- A black decorative plate on a white toy robot's chest, with a raised oval badge.
- Datum: middle of the shoulder axis; z up.
- It lies in a recess 1.4 mm deep. The recess is straight across the top at z -0.5, about 36 mm wide there, and narrows by 5.5 degrees a side to a round end of 14.4 mm radius centred at z -37.
- The chest bulges forward, toward -y, on a radius of 430 mm in side view, and the plate must follow it. It stands furthest out at z -8, 27 mm in front of the shoulder axis.
- The recess's floor is 1.5 mm thick and may be pierced. Behind it a circuit board covers z -9 to -39.
- Children will pick at the edges; no loose fastener is allowed.
- 100,000 a year.

Picking fingers need an edge to pull on, so the plate gives them none. Its face lies 0.1 mm below the chest, and the gap round it is about 0.2 mm. Only the badge, 18 × 10.4 mm, stands up, by 0.3 mm from the plate.

Black ABS, injection moulded, needs no paint. The plate is 1.28 mm thick and curved like the chest on both faces, so it lies flat on the recess's floor.

Three 1.8 mm pegs go through that floor and are melted over to heads 3.2 mm across and 0.8 mm high. This costs no screw and leaves nothing loose. Two pegs are near the upper corners at z -4.5 and one is at the bottom at z -46, above and below the circuit board. The price of staking is that the panel cannot be taken off undamaged.

The model, in CadQuery:

```python
"""Chest panel. The black panel with its oval badge. Its pegs are melted over inside the chest; unstaked they are longer."""

import math
import cadquery as cq

PEG_D, STAKE_D, STAKE_H = 1.8, 3.2, 0.8
BIB_Y, BIB_BULGE_Z, BIB_BULGE_R = 27.0, -8.0, 430.0
BIB_Z = -37.0
BIB_FLARE = 5.5
PANEL_R, PANEL_TOP, PANEL_T = 14.2, -0.7, 1.4
BADGE, BADGE_Z = (9.0, 5.2), -7.0
PANEL_PEGS = [(-12.0, -4.5), (12.0, -4.5), (0.0, -46.0)]


def sin(angle):
    return math.sin(math.radians(angle))


def cos(angle):
    return math.cos(math.radians(angle))


def tan(angle):
    return math.tan(math.radians(angle))


def shield(r, top, front_r=None, y0=-30.0, y1=3.0):
    """The U of the chest, r at its round end and flaring up to top, drawn along y; front_r is its size at y0."""
    ends = []
    for y, size in ((y0, front_r or r), (y1, r)):
        foot_x, foot_z = size * cos(BIB_FLARE), BIB_Z - size * sin(BIB_FLARE)
        z = top + size - r
        head_x = foot_x + (z - foot_z) * tan(BIB_FLARE)
        ends.append(
            cq.Workplane("XZ", origin=(0, y, 0))
            .moveTo(-foot_x, foot_z)
            .threePointArc((0, BIB_Z - size), (foot_x, foot_z))
            .lineTo(head_x, z)
            .lineTo(-head_x, z)
            .close()
            .val()
        )
    return cq.Workplane(obj=cq.Solid.makeLoft(ends, True))


def outer_shield(r, top=25.0):
    return shield(r + 0.35, top, r)


def chest(proud):
    """The long arc of the chest's front in side view, drawn across."""
    return (
        cq.Workplane("YZ")
        .center(BIB_BULGE_R - BIB_Y, BIB_BULGE_Z)
        .circle(BIB_BULGE_R + proud)
        .extrude(32, both=True)
    )


PANEL_BACK = PANEL_T + 1.5
staked = True

tail = STAKE_H if staked else STAKE_H * (STAKE_D / PEG_D) ** 2


def pegs(d, proud):
    """The three pegs, d across, from proud of the chest's front back to their tails."""
    return (
        cq.Workplane("XZ", origin=(0, -10, 0))
        .pushPoints(PANEL_PEGS)
        .circle(d / 2)
        .extrude(20)
        .intersect(chest(proud))
        .cut(chest(-PANEL_BACK - tail))
    )


panel = (
    cq.Workplane("XZ", origin=(0, -20, 0))
    .center(0, BADGE_Z)
    .ellipse(*BADGE)
    .extrude(10)
    .intersect(chest(0.2))
    .union(outer_shield(PANEL_R - 0.05, PANEL_TOP + 0.3).intersect(chest(-0.1)))
    .cut(chest(0.02 - PANEL_T))
    .union(pegs(PEG_D, -0.6))
)
if staked:
    panel = panel.union(pegs(STAKE_D, -PANEL_BACK - 0.02))

result = panel
```
